Each of the two cabinets on a lifting machine needs its inner side closed, and the equipment inside hangs on that wall. One design must serve both cabinets.

The opening lies between two steel posts 405 mm apart, from a steel floor up to a rail 410 mm above. Positions are from its lower rear corner, forward and up:

- Two equipment places, centred at (255, 120) and (255, 295). Each has four M6 screws at ±90 mm along and ±72 mm up, put in from inside the cabinet.
- One cabinet takes two vacuum tanks of 2.6 kg each. The other takes a 2.8 kg charger in the lower place and a fuse box on the upper screws of the other.
- Hoses and cables cross at (50, 345) through a 70 mm grommet.

The back can't be reached once the boom is in. Outdoors; 80 a year.

Since nobody can hold a nut behind the wall, the screws need threads in the wall itself. That sets the thickness: 6 mm of S355 gives M6 one full diameter. The equipment weighs less than 6 kg, which such a plate carries easily.

The plate fills the opening, 405 × 410 mm, and is welded to the posts and the floor. It is laser-cut with all its holes. The M6 threads are cut after welding, when spatter can no longer spoil them.

Both equipment places have the same four-hole pattern, eight holes in all, so the same plate takes tanks in one cabinet and the charger and fuse box in the other. The 70 mm hole for hoses and cables has its centre 50 mm from the rear post, clear of the tanks. The plate is flat and has no hand: with its other face inward, it fits the opposite cabinet.

The model, in FreeCAD:

```python
"""Inner wall, drawn flat: x points forward, y up, and the opening's lower rear corner is at (70, 170)."""

import FreeCAD as App
import Part
from FreeCAD import Vector

FORK = (200, 100, 8)
TOP = 680
UNDER = TOP - FORK[1]
BACK, FRONT = 20, 525  # the cabinets' ends
POST = (50, 50, 4)
FLOOR_Z = 170
WALL_T = 6
CABINET_X = (BACK + FRONT) / 2
BAY_X = FRONT - BACK - 2 * POST[0]
PASSAGE, PASSAGE_D = (120, 515), 70  # hoses and cables cross here: centre, diameter
TANK_X = 325
TANK_Z = (290, 465)
TANK_HOLES = [(x, y) for x in (-90, 90) for y in (-72, 72)]


def holes(d, points):
    return [Part.makeCylinder(d / 2, WALL_T + 2, Vector(x, y, -WALL_T / 2 - 1)) for x, y in points]


def make_inner_wall():
    wall = Part.makeBox(BAY_X, UNDER - FLOOR_Z, WALL_T, Vector(CABINET_X - BAY_X / 2, FLOOR_Z, -WALL_T / 2))
    cutters = holes(PASSAGE_D, [PASSAGE])
    cutters += holes(6, [(TANK_X + u, z + v) for z in TANK_Z for u, v in TANK_HOLES])
    return wall.cut(cutters)


result = make_inner_wall()
Part.show(result)
```
